We need the lid over the avionics bay in the top of a drone's body, 40 a year. It closes an opening of 232.8 × 320.8 mm, longer fore and aft, with corners of about 40 mm radius. It must lie flush with the body, whose skin falls about 13 mm from the centre line to the side edges and 20 mm from front to back.

A ledge 12.4 mm wide, and wider at the screws, runs round the opening, 1.55 mm under the flush surface. From the opening's centre, two M5 panel screws go into nuts under the ledge at 92 mm to each side and 20 mm aft. A satellite receiver, 58 mm square and 50 g, stands on the lid by an M6 stud, on the centre line 53 mm forward.

Suction at 95 km/h is about 430 Pa. The lid sees sun and rain, and comes off for service. A sponge strip will be bonded round its edge.

The lid is a shallow double-curved panel, and 40 a year don't pay for a forming tool of its own. I print it in PA12, which gives the body's curve directly.

The wall is 1.4 mm, so it fills the 1.55 mm above the ledge and leaves 0.15 mm. Suction lifts it with only 430 Pa × 0.074 m² = 32 N, shared by ten screws, and the ledge supports it all round against a hand's push. The two panel screws alone would carry that, but they wouldn't keep the lid flush in flight: its front edge lies 180 mm ahead of them. Taken as a stiff arch (I about 4,900 mm⁴, E 1,700 MPa) under 0.1 N/mm, it would bend up by 0.1 × 180⁴ / (8 × 1,700 × 4,900) = 1.6 mm, and further as the arch flattens and the sun warms it. So eight M3 × 8 button-head screws hold its edges down, each 4.6 mm inside the edge. Four stand at front and rear, 50 mm to each side of the centre line. The other four stand at the sides, 93 mm forward and 107 mm aft of the opening's centre, as about 230 mm of side edge would otherwise lie free ahead of each panel screw.

Along the edge the screws are then at most 115 mm apart. A flat strip that runs on over them bows up by 0.00043 × 115⁴ / (384 × 1,700 × 0.229) = 0.5 mm, and the arch, left out of this sum, holds it closer. For service, ten screws come out. I ask the ledge's designer for eight holes of 3.4 mm to match, with self-locking M3 nuts bonded beneath; their 13 mm bases just fit there.

The outline is 231.2 × 319.2 mm. That leaves a 0.8 mm seam on every side for the sponge strip to close. Two 5.5 mm holes take the panel screws, eight of 3.4 mm the edge screws and one of 6.5 mm the receiver's stud. All eleven are bored square to the curved surface, so that heads and receiver sit flat. The underside is left plain, with room for a bonded nut under the stud.

The model, in build123d:

```python
"""Top cover, where it sits on the drone: x runs to port, y aft and z up from the ground. The opening's centre is at x = 0, y = 148."""

import math
from bisect import bisect
from functools import cache
from itertools import accumulate
from build123d import *

BOND, BUTT_GAP = 0.15, 0.08  # glue line; what each shell gives to it where two meet edge to edge
FIT = 0.2  # play of a tab in its slot
DRAFT = 3
SKIRTS = {"pod": 8, "boom": 3}  # a half body reaches this far past its parting
POD_WALL = 1.4
POD_ROWS = [
    (-1050, 5, 484, 492, 0, 0, 2, 2), (-1041, 30, 464, 513, 0, 0, 2, 2), (-1015, 66, 436, 545, 0, 0, 2, 1.9),
    (-970, 105, 406, 582, 0, 0, 2.1, 1.9), (-900, 146, 376, 622, 10, 0, 2.1, 1.9), (-800, 184, 353, 662, 30, 0, 2.2, 2),
    (-650, 215, 338, 699, 60, 0, 2.3, 2), (-450, 233, 333, 724, 90, 0, 2.4, 2.1), (-280, 238, 333, 734, 105, 0, 2.4, 2.1),
    (-50, 236, 333, 734, 105, 0, 2.4, 2.2), (200, 224, 333, 722, 105, 0, 2.4, 2.2), (450, 206, 333, 698, 105, 0, 2.4, 2.2),
    (650, 188, 333, 670, 105, 0, 2.4, 2.2), (750, 174, 350, 652, 70, 0, 2.4, 2.2), (830, 148, 386, 628, 35, 0, 2.3, 2.2), (880, 128, 412, 610, 15, 0, 2.3, 2.2)]
POD_END = 815
BELLY_Z = 333
BUTT_YS = {1: -480, -1: -52}  # the upper and the lower half are each formed in two lengths that meet here
CHINE_NOSE, CHINE_TAIL = [(-1120, 485), (-830, 498)], (900, 500)  # the chine runs from here into the wing's chord line and out again
CHINE_JOINS, CHINE_BLENDS = (-185, 610), (900, 500, 200)
FAIRING_ROWS = [(310, 0, 0, 1, 1), (280, 0, 0, 1, 1), (265, 2, 2, 1.04, 1.1), (235, 16, 9, 1.13, 1.45), (200, 40, 28, 1.27, 2.1), (160, 56, 45, 1.36, 2.7), (100, 60, 50, 1.25, 2.9)]
COVER = [(116, -12, 40), (116, 308, 40)]
SEAM = 0.8
FASTENERS = {"hatch": (100, -128), "cover": (92, 168)}
EDGE_SCREWS = [(50, -7), (111, 55), (111, 255), (50, 303)]  # M3, port half: x and y; they hold the cover's edges down against suction
LATCH_AT, LATCH_SCREWS, KEEPER_SCREWS = (179, -782), ((24, 0), (34, 0)), ((-16, -4), (-16, 4))  # screws: down from the seam, and aft
WHIP_Y = -170
RECEIVER_Y = 95
STUB_YS = (-950, 768)
PITOT_Z = 477
PITOT_D = 8
LANYARD_ATS = ((-70, 440), (640, 545))  # y and z on the pod's side
SWITCH_ATS, FILLER_AT = {"Stop switch": (-890, 455), "Arming switch": (-840, 455), "Ignition switch": (700, 470)}, (430, 470)
LEG_YS = (-230, 600)
VENT_AT, DRAIN_YS, DRAIN = (60, 400), (-800, -540, -400, LEG_YS[0], -140, 80, 290, 400, LEG_YS[1], 651), 6  # each bay drains through the belly
BELLY_WINDOWS, BELLY_LAP = {"Filler cover": (480, 150, 110), "Mount cover": (728, 130, 124)}, 8
LEG_BOLTS = [(x, y) for x in (56, 96) for y in (-26, 26)]
HARDPOINT_Z = BELLY_Z + POD_WALL + 0.1
LEG_SPACER = (14, 6.4, 2)  # these stand in holes of the belly, so that the leg bolts clamp metal only
LEG_TOP = HARDPOINT_Z - LEG_SPACER[2]
ROOT_X = 286
ROOT_LEAD = -105
TRAIL_Y = 530
SWEEP = 6.7
INCIDENCE = 1.6
WING_Z = 623
WING_FOIL = (0.13, 0.03)
TRAIL_EDGE = 0.6
JOINT_GAP = 0.6
PIN_X = 268
PINS = ((-22, 49), (435, 30))
BUSH_D = 12
CANT = 5
BOOM_ROWS = [
    (-944, 6, -3, 3, 0, 0, 2, 2), (-938, 34, -13, 13, 10, 14, 2, 2), (-918, 64, -24, 23, 26, 38, 2, 2.2), (-880, 94, -33, 28, 48, 70, 2.1, 2.4),
    (-825, 108, -36, 28, 60, 86, 2.2, 2.4), (-775, 96, -36, 28, 52, 75, 2.2, 2.4), (-720, 68, -36, 28, 32, 50, 2.2, 2.4), (-665, 58, -36, 28, 24, 42, 2.2, 2.4),
    (-455, 58, -36, 28, 24, 42, 2.2, 2.4), (-260, 58, -37, 28, 22, 42, 2.2, 2.4), (-150, 58, -38, 31, 22, 42, 2.2, 2.4), (-80, 58, -39, 40, 22, 42, 2.2, 2.5), (-20, 58, -39, 56, 22, 42, 2.2, 2.6),
    (10, 58, -40, 58, 22, 42, 2.2, 2.6), (100, 58, -40, 41, 22, 42, 2.2, 2.6), (200, 58, -40, 42, 22, 42, 2.2, 2.6), (400, 58, -40, 49, 22, 42, 2.2, 2.6),
    (470, 58, -40, 49, 22, 42, 2.2, 2.6), (530, 58, -39, 44, 22, 42, 2.2, 2.5), (620, 58, -38, 32, 22, 42, 2.2, 2.4),
    (760, 58, -36, 28, 24, 42, 2.2, 2.4), (985, 58, -36, 28, 24, 42, 2.2, 2.4), (1030, 69, -36, 28, 32, 50, 2.2, 2.4), (1080, 96, -36, 28, 52, 75, 2.2, 2.4),
    (1130, 108, -36, 28, 60, 86, 2.2, 2.4), (1185, 93, -35, 28, 48, 70, 2.2, 2.4), (1245, 56, -33, 29, 18, 30, 2.1, 2.2), (1310, 37, -31, 30, 4, 5, 2, 2),
    (1400, 32, -30, 30, 3, 3, 2, 2)]
SADDLE_YS = (-260, -40, 540, 760)
TRAIL_SLOPE = math.tan(math.radians(INCIDENCE))
WING = Pos(0, 0, WING_Z) * Rot(-INCIDENCE, 0, 0)


def blend(rows, share):
    """The row at that share of the way through rows, on curves that never overshoot them."""
    steps = [math.hypot(b[0] - a[0], 2 * max(abs(v - u) for u, v in zip(a[1:4], b[1:4]))) for a, b in zip(rows, rows[1:])]
    rates = [[(v - u) / h for u, v in zip(a, b)] for a, b, h in zip(rows, rows[1:], steps)]
    slopes = [rates[0], *([2 * p * q / (p + q) if p * q > 0 else 0 for p, q in zip(a, b)] for a, b in zip(rates, rates[1:])), rates[-1]]
    run, k = share * sum(steps), 0
    while k < len(steps) - 1 and run > steps[k]:
        run, k = run - steps[k], k + 1
    t, h = run / steps[k], steps[k]
    return [(1 + 2 * t) * (1 - t) ** 2 * a + t * (1 - t) ** 2 * h * p + t * t * (3 - 2 * t) * b + t * t * (t - 1) * h * q
            for a, b, p, q in zip(rows[k], rows[k + 1], slopes[k], slopes[k + 1])]


def solve(rising, low, high):
    """Where a rising function passes zero."""
    for _ in range(36):
        middle = (low + high) / 2
        low, high = (low, middle) if rising(middle) > 0 else (middle, high)
    return middle


CHINE = [*CHINE_NOSE, *((y, WING_Z - y * TRAIL_SLOPE) for y in CHINE_JOINS), CHINE_TAIL]


def chine(y):
    """Height of the pod's chine: straight runs with blended corners."""
    slopes = [(b[1] - a[1]) / (b[0] - a[0]) for a, b in zip(CHINE, CHINE[1:])]
    z = CHINE[0][1] + slopes[0] * (y - CHINE[0][0])
    for (corner, _), before, after, radius in zip(CHINE[1:], slopes, slopes[1:], CHINE_BLENDS):
        half, past = radius * abs(after - before) / 2, y - corner
        z += (after - before) * (past if past > half else max(past + half, 0) ** 2 / (4 * half))
    return z


HULLS = {"pod": (POD_ROWS, chine, 60), "boom": (BOOM_ROWS, lambda y: 0, 73)}  # rows, parting, sections


@cache
def arch(hull, side, share):
    """A hull's section above (side 1) or below its parting, from the port rim to the middle, with the length run along it."""
    rows, parting, _ = HULLS[hull]
    y, wide, bottom, top, flat_bottom, flat_top, full_bottom, full_top = blend(rows, share)
    far, flat, full = (top, flat_top, full_top) if side > 0 else (bottom, flat_bottom, full_bottom)
    base = parting(y) - side * SKIRTS[hull]
    lean, points = math.tan(math.radians(DRAFT)) * abs(far - base), []
    for k in range(241):
        turn = (1 - math.cos(k * math.pi / 240)) * math.pi / 4
        rise = math.sin(turn) ** (2 / full)
        points.append((flat + (wide - flat - lean * rise) * abs(math.cos(turn)) ** (2 / full), y, base + (far - base) * rise))
    points.append((-0.5, y, far))
    headings = [math.atan2(abs(b[2] - a[2]), a[0] - b[0]) for a, b in zip(points, points[1:])]
    corners = [abs(u - v) * wide * 0.6 * (side < 0) for u, v in zip(headings, headings[1:])]  # a flat belly needs close points round its corners
    return points, [0, *accumulate(math.dist(a, b) + corner for a, b, corner in zip(points, points[1:], [*corners, 0]))]


def hull_point(hull, side, share, round_):
    """The point of a hull's skin at that share of its length and of the way round from the rim to the middle."""
    points, run = arch(hull, side, share)
    along = round_ * (run[-1] - 0.5)
    i = min(max(bisect(run, along) - 1, 0), len(run) - 2)
    t = (along - run[i]) / (run[i + 1] - run[i])
    return Vector(*(a + (b - a) * t for a, b in zip(points[i], points[i + 1])))


def hull_normal(hull, side, share, round_):
    lengthwise = hull_point(hull, side, min(share + 0.001, 1), round_) - hull_point(hull, side, max(share - 0.001, 0), round_)
    if round_ == 1:
        return Vector(0, -lengthwise.Z, lengthwise.Y).normalized() * side
    crosswise = hull_point(hull, side, share, min(round_ + 0.01, 1)) - hull_point(hull, side, share, max(round_ - 0.01, 0))
    return lengthwise.cross(crosswise).normalized() * side


def share_at(hull, y):
    return solve(lambda share: blend(HULLS[hull][0], share)[0] - y, 0, 1)


def curve(points):
    return Edge.make_spline([Vector(point) for point in points], parameters=list(range(len(points))))


def closed(points):
    """A curve through the points, closed by a straight line."""
    return Wire([curve(points), Edge.make_line(points[-1], points[0])])


def levelled(point, top):
    """Leans the top of the port boom's section against the boom's cant, the more so the nearer it is to the wing."""
    a, b, c, d = SADDLE_YS
    t = min(max(min((point.Y - a) / (b - a), (d - point.Y) / (d - c)), 0), 1)
    return point + Vector(0, 0, point.X * math.tan(math.radians(CANT)) * t * t * (3 - 2 * t) * max(point.Z, 0) / top)


@cache
def half_hull(hull, side, inset):
    """The solid above or below a hull's parting, inset from its skin."""
    count, sections = HULLS[hull][2], []
    for i in range(count):
        share = i / (count - 1)
        port = [hull_point(hull, side, share, k / 14) - hull_normal(hull, side, share, k / 14) * inset for k in range(15)]
        if i in (0, count - 1):  # the two ends are flat
            port = [Vector(p.X, port[7].Y, p.Z) for p in port]
        points = port + [Vector(-p.X, p.Y, p.Z) for p in port[-2::-1]]
        sections.append(closed([levelled(p, port[-1].Z) for p in points] if (hull, side) == ("boom", 1) else points))
    return Solid.make_loft(sections)


def seat(side, y, x=None, z=None):
    """A place on the pod's port skin at that x or z: its z points outward, its y aft."""
    share = share_at("pod", y)
    miss = (lambda p: x - p.X) if z is None else (lambda p: side * (p.Z - z))
    round_ = 1 if x == 0 else solve(lambda r: miss(hull_point("pod", side, share, r)), 0, 1)
    normal = hull_normal("pod", side, share, round_)
    return Plane(hull_point("pod", side, share, round_), Vector(0, 1, 0).cross(normal), normal).location


def lead_y(x):
    return ROOT_LEAD + (x - ROOT_X) * math.tan(math.radians(SWEEP))


def foil_height(chord, foil, side, u, edge=TRAIL_EDGE):
    """NACA four-digit thickness on a parabolic camber line, at the share u of the chord."""
    half = 5 * foil[0] * (0.2969 * u ** 0.5 - 0.126 * u - 0.3516 * u ** 2 + 0.2843 * u ** 3 - 0.1036 * u ** 4)
    return chord * (4 * foil[1] * u * (1 - u) + side * half) + side * edge * u


def foil_side(lead, chord, foil, side, inset=0, end=None, grow=1, edge=TRAIL_EDGE):
    """y and z of one surface of an aerofoil from its nose to the trailing edge, or to y = end."""
    last = 1 if end is None else (end - lead) / chord
    points = [(lead + inset, 0)]
    for k in range(1, 19):
        u = last * (1 - math.cos(k * math.pi / 36))
        high, ahead, behind = (foil_height(chord, foil, side, v, edge / grow) * grow for v in (u, u * 0.999, u * 1.001))
        turn = math.atan2(behind - ahead, chord * u * 0.002)
        points.append((lead + u * chord + side * inset * math.sin(turn), high - side * inset * math.cos(turn)))
    return points


def half_foil(x, points, side):
    """One surface of an aerofoil as a section at x, bevelled at its end and closed a little past its chord line."""
    row = [Vector(x, y, z) for y, z in points]
    under = -side * (SKIRTS["pod"] + 3)
    base = Wire.make_polygon([row[-1], Vector(x, row[-1].Y + 1.5 * abs(row[-1].Z - under), under), Vector(x, row[0].Y - 0.3, under), row[0]], close=False)
    return Wire([curve(row), *base.edges()])


def root_fairings(side, inset):
    sections = []
    for k in range(25):
        x, ahead, behind, upper, lower = blend(FAIRING_ROWS, k / 24)
        lead = lead_y(ROOT_X) - ahead
        sections.append(half_foil(x, foil_side(lead, TRAIL_Y + behind - lead, WING_FOIL, side, inset, TRAIL_Y + behind - 1.5 * POD_WALL - inset / 3, upper if side > 0 else lower, POD_WALL + BOND), side))
    fairing = WING * Solid.make_loft(sections)
    return fairing, fairing.mirror(Plane.YZ)


@cache
def pod_body(side, inset):
    """The pod's upper or lower half with its two wing root fairings."""
    return half_hull("pod", side, inset).fuse(*root_fairings(side, inset))


def beyond_chine(side, half_wide, front, back):
    """The room above or below the chine, less half a glue line."""
    line = [(y, chine(y) + side * BUTT_GAP) for y in (front + (back - front) * k / 120 for k in range(121))]
    with BuildPart() as room:
        with BuildSketch(Plane.YZ):
            with BuildLine():
                Spline(*line)
                Polyline(line[-1], (back, WING_Z + side * 400), (front, WING_Z + side * 400), line[0])
            make_face()
        extrude(amount=half_wide, both=True)
    return room.part


@cache
def pod_skin(side, inset=0):
    """A layer of the pod's wall, before any opening is cut."""
    with BuildPart() as skin:
        add(pod_body(side, inset))
        add(beyond_chine(side, ROOT_X - JOINT_GAP, CHINE[0][0], POD_END), mode=Mode.INTERSECT)
        add(pod_body(side, inset + POD_WALL), mode=Mode.SUBTRACT)
    return skin.part


def plan(corners, grow=0):
    """A symmetric outline from its port corners, each with its radius."""
    both = [*corners, *((-x, y, r) for x, y, r in corners[::-1])]
    with BuildSketch() as outline:
        Polygon(*((x, y) for x, y, _ in both), align=None)
        for x, y, radius in both:
            fillet(outline.vertices().sort_by_distance((x, y, 0))[0], radius)
        if grow:
            offset(amount=grow)
    return outline.sketch


def other(place, flip="x"):
    """The mirrored place on the other side, for a piece that is symmetric along its own x, y or z."""
    plane = Plane(place)
    origin, x, z = (Vector(-v.X, v.Y, v.Z) for v in (plane.origin, plane.x_dir, plane.z_dir))
    return Plane(origin, -x if flip == "x" else x, -z if flip == "z" else z).location


def pair(*places, flip="x"):
    """The port places, then the starboard ones."""
    return [*places, *(other(place, flip) for place in places)]


def bore_at(place, d, deep=9):
    """A hole through a thin wall at a seat."""
    return Solid.make_cylinder(d / 2, 2 * deep, Plane(place * Pos(0, 0, -deep)))


def on_skin(place, *shift):
    """The seat of the pod's upper skin under a point shifted from a place."""
    point = (place * Pos(*shift)).position
    return seat(1, point.Y, z=point.Z)


LATCH = seat(1, LATCH_AT[1], x=LATCH_AT[0])
LATCH_BASE = on_skin(LATCH, (LATCH_SCREWS[0][0] + LATCH_SCREWS[1][0]) / 2, 0)
KEEPER = on_skin(LATCH, KEEPER_SCREWS[0][0], 0)
LATCH_PITCH = LATCH_SCREWS[1][0] - LATCH_SCREWS[0][0]
LATCH_HOLES = [LATCH_BASE * Pos(k * LATCH_PITCH / 2, 0) for k in (-1, 1)]
KEEPER_HOLES = [KEEPER * Pos(0, y) for _, y in KEEPER_SCREWS]
FASTENER_SEATS = {lid: pair(seat(1, y, x=x)) for lid, (x, y) in FASTENERS.items()}
EDGE_SEATS = pair(*(seat(1, y, x=x) for x, y in EDGE_SCREWS))
WHIP, RECEIVER, STUBS = seat(1, WHIP_Y, x=0), seat(1, RECEIVER_Y, x=0), [seat(1, y, x=0) for y in STUB_YS]
SWITCHES = {name: other(seat(-1, y, z=z)) for name, (y, z) in SWITCH_ATS.items()}
FILLER = other(seat(-1, FILLER_AT[0], z=FILLER_AT[1]))
LANYARD_SEATS = pair(*(seat(-1, y, z=z) for y, z in LANYARD_ATS))
LEG_SEATS = [pair(*(Pos(x, y + v, LEG_TOP) * Rot(180, 0, 0) for x, v in LEG_BOLTS)) for y in LEG_YS]
PIN_SEATS = pair(*(WING * Pos(PIN_X, y, z) for y, z in PINS))
VENT_SEAT = Pos(*VENT_AT, BELLY_Z) * Rot(180, 0, 0)
DRAINS = {way: [(seat(-1, y, x=0), DRAIN) for y in DRAIN_YS if way * (y - BUTT_YS[-1]) > 0] for way in (-1, 1)}
COVER_HOLES = {name: pair(*(seat(-1, y + k * (long / 2 - BELLY_LAP), x=wide / 2 + BELLY_LAP) for k in (-1, 1))) for name, (y, wide, long) in BELLY_WINDOWS.items()}
BELLY_SEATS = [place for seats in COVER_HOLES.values() for place in seats]
GROMMET_HOLE, FILLER_HOLE = 12, 16.5
STUD_HOLE = 6.5
SWITCH_HOLE = 12.5
M3_HOLE = 3.4
M5_HOLE = 5.5
SHELL_HOLES = {
    "front upper": [(STUBS[0], STUD_HOLE), *((place, M3_HOLE) for place in pair(*LATCH_HOLES))],
    "rear upper": [(STUBS[1], STUD_HOLE), *((place, BUSH_D + FIT) for place in PIN_SEATS)],
    "front lower": [*((SWITCHES[name], SWITCH_HOLE) for name in ("Stop switch", "Arming switch")), (Pos(0, POD_ROWS[0][0] + 2, PITOT_Z) * Rot(90, 0, 0), PITOT_D + FIT),
                    *((place, M3_HOLE) for place in LANYARD_SEATS[::2]), *((place, LEG_SPACER[0] + 0.5) for place in LEG_SEATS[0]), *DRAINS[-1]],
    "rear lower": [*((place, M3_HOLE) for place in LANYARD_SEATS[1::2] + BELLY_SEATS), *((place, LEG_SPACER[0] + 0.5) for place in LEG_SEATS[1]),
                   (VENT_SEAT, GROMMET_HOLE), (SWITCHES["Ignition switch"], SWITCH_HOLE), (FILLER, FILLER_HOLE), *DRAINS[1]],
    "hatch": [(WHIP, STUD_HOLE), *((place, M3_HOLE) for place in pair(*KEEPER_HOLES)), *((place, M5_HOLE) for place in FASTENER_SEATS["hatch"])],
    "cover": [(RECEIVER, STUD_HOLE), *((place, M5_HOLE) for place in FASTENER_SEATS["cover"]), *((place, M3_HOLE) for place in EDGE_SEATS)],
    "hatch sill": [(place, M5_HOLE) for place in FASTENER_SEATS["hatch"]],
    "cover sill": [(place, M5_HOLE) for place in FASTENER_SEATS["cover"]]}


def shell_holes(shell):
    return [bore_at(place, d) for place, d in SHELL_HOLES[shell]]


name = "cover"
outline = plan(COVER, -SEAM / 2)
inset = 0
opening = None

with BuildPart() as piece:
    add(pod_skin(1, inset))
    extrude(outline, amount=2 * WING_Z, dir=(0, 0, 1), mode=Mode.INTERSECT)
    if opening:
        extrude(opening, amount=2 * WING_Z, dir=(0, 0, 1), mode=Mode.SUBTRACT)
    if name in SHELL_HOLES:
        add(shell_holes(name), mode=Mode.SUBTRACT)

result = piece.part
```
